Eight of these stiffen each rail cart, 960 a year, where the posts of the wheel seats hang below the girders. Datum: the corner between the girder flange's underside and the post's inboard face.
- The post goes on 50 below the flange.
- The flange has a notch for the wheel beside this piece, running 70 in from the post.
- A housing bolt pulls on the post 25 below the flange. Its 37 mm washer is centred 36 to one side of this piece's middle plane.
- The floor lies 70 below the flange, true to 10.
- Push or pull along the track: 2.1 kN.

The load is light; stiffness at the post's foot and floor clearance decide the shape. I use a 12 mm S235 plate standing on edge, 44 mm deep at the post. It backs the post past the bolt and stops 6 mm short of its foot, so it is never the lowest thing on the cart.

Along the flange it runs 210 mm. Beside it the flange is cut away for the first 70, so 140 mm of the seam lies on full-width steel. Full depth is held for 120 mm and then tapers to a 10 mm toe, which lets the force fade out and avoids a hard end to the weld. At 12 mm thick it stays 11.5 mm clear of the washer, room for a socket. Laser-cut and tumbled.

The part in build123d (millimetres):

```python
"""Post knee."""

from build123d import *

PLATE = 12  # thickness
KNEE_L, KNEE_FLAT, KNEE_H, KNEE_TOE = 210, 120, 44, 10


def outline(*corners, plane=Plane.XY):
    """A closed sketch through corners (a, b), or (a, b, radius) where one is rounded."""
    with BuildSketch() as flat:
        Polygon(*[c[:2] for c in corners], align=None)
        for a, b, radius in [c for c in corners if len(c) == 3]:
            fillet(flat.vertices().sort_by_distance((a, b, 0))[0], radius)
    face = flat.sketch.face()
    return plane * (face if face.normal_at().Z > 0 else -face)


with BuildPart() as knee:
    extrude(outline((0, 0), (-KNEE_L, 0), (-KNEE_L, -KNEE_TOE), (-KNEE_FLAT, -KNEE_H), (0, -KNEE_H)), PLATE)

result = knee.part
```
